Please design the ring that keeps the outer rings of two ball bearings apart in the housing beside a trolley's wheel.

The bearings are 12 × 28 × 8 mm and slide in a 28 mm bore. A shoulder stops the first one and a circlip the second, with 0.2 mm of float. A tube 15.9 mm in outside diameter holds the inner rings exactly 34.0 mm apart, and the shaft's end screw clamps that stack tight. Clamping must never load the balls. The tube turns with the shaft; your ring stands still.

A blow on the wheel may send up to 2 kN along the axle through the ring. The bearings are sealed and the housing is dry. Yearly need: 40.

Length matters most here. If this ring were longer than the 34.0 mm inner tube, tightening the shaft's screw would press the balls against their races. At 33.9 mm it leaves the outer rings 0.1 mm of freedom, and the inner tube alone sets the spacing. A solid can't carry limits, so the order states them: 33.9 ± 0.05 mm, which keeps even the longest ring 0.05 mm shorter than the tube. The medium general tolerance, ± 0.3 mm at this length, would let through a ring of 34.2 mm, 0.2 mm longer than the tube.

The outside is 27.7 mm, so the ring slides into the 28 mm bore without sticking. The 24 mm bore leaves a wall of 1.85 mm that bears on the outer rings and stays 4 mm clear of the turning tube. The end area, inside the broken edge, is about 133 mm², so 2 kN gives 15 MPa. Aluminium is ample for that and weighs a third of steel.

It is turned from bar, with the outer edges broken by 0.2 mm so that they enter the bore cleanly.

The model, in FreeCAD:

```python
"""Outer spacer."""

import FreeCAD as App
import Part
from FreeCAD import Vector

BEARINGS = {"6001": (12, 28, 8)}
_, SEAT_D, BEARING_W = BEARINGS["6001"]
SHOULDER_D = 24
BEARING_AT = (2, 44)  # the outer one stands inside the wheel's rim, close to the middle of the tread
RINGS = {  # outside, bore, length
    "Outer spacer": (SEAT_D - 0.3, SHOULDER_D, BEARING_AT[1] - BEARING_AT[0] - BEARING_W - 0.1),  # length within 0.05 either way: always shorter than the bearing spacer
}
RING_BREAK = 0.2


def ring(outside, bore, length, edge=RING_BREAK):
    part = Part.makeCylinder(outside / 2, length)
    if edge:
        part = part.makeChamfer(edge, [e for e in part.Edges if isinstance(e.Curve, Part.Circle)])
    return part.cut(Part.makeCylinder(bore / 2, length + 2, Vector(0, 0, -1)))


result = ring(*RINGS["Outer spacer"])
Part.show(result)
```
